This piece carries the front bumper beam of a 1,900 kg (laden) van and passes a head-on push back into the frame. Two are used, 225 mm either side of the middle.

Datum: the front face of the frame's first cross member, at ground height.

- Cross member: 100 mm high, from 590 to 690 above ground, with 3 mm walls.
- Bumper beam: a 50 x 50 mm box section with 3 mm walls, its centre 625 above ground and its rear face 137 ahead of the datum.
- Load: a 2 g push on the whole van is 37 kN, so 19 kN on each piece, along the van.

It lives behind a plastic bumper in spray and road salt. Yearly need: 2,000.

The load runs straight along the piece, so a short length of box section, sawn square, is enough. It is S355, like the steel frame that it is welded to. A weld all round each end keeps salt water out of it, and it is painted with the frame after welding.

I take 50 x 50 x 3 mm. Its top and bottom then line up with the beam's, and it lands wholly on the cross member's front wall, from 600 to 650 mm above ground. At 137 mm long it fills the gap.

The section has 551 mm², so 19 kN gives 34 MPa, and so short a tube doesn't buckle. It would yield at about 196 kN. Nothing in it is weakened to make it fold at a lower, chosen force, and the cross member's 3 mm wall is likely to dent first. How the two share a harder crash has to be tested.

The model, in build123d:

```python
"""Crash tube.

z runs forward from the cross member's front face and x points up. The origin is on the tube's axis, 625 above ground.
"""

from build123d import *

SKIN = 4  # wall of the formed panels
FRONT_BUMPER_FACE = -1610
RAIL_X0 = -1400
TUBE_WALL = 3
FRONT_BEAM = 50
HANGER_REACH = 44
CUT = Mode.SUBTRACT


def tube(w, h, length, wall=TUBE_WALL):
    """Feature: a box section along z, w along x."""
    with BuildSketch() as section:
        RectangleRounded(w, h, wall + 1)
        RectangleRounded(w - 2 * wall, h - 2 * wall, 1, mode=CUT)
    extrude(section.sketch, length)


FRONT_BEAM_X = FRONT_BUMPER_FACE + SKIN + HANGER_REACH
CRASH_TUBE_L = RAIL_X0 - FRONT_BEAM_X - FRONT_BEAM / 2
w = FRONT_BEAM
h = FRONT_BEAM
length = CRASH_TUBE_L
wall = TUBE_WALL

with BuildPart() as part:
    tube(w, h, length, wall)

result = part.part
```
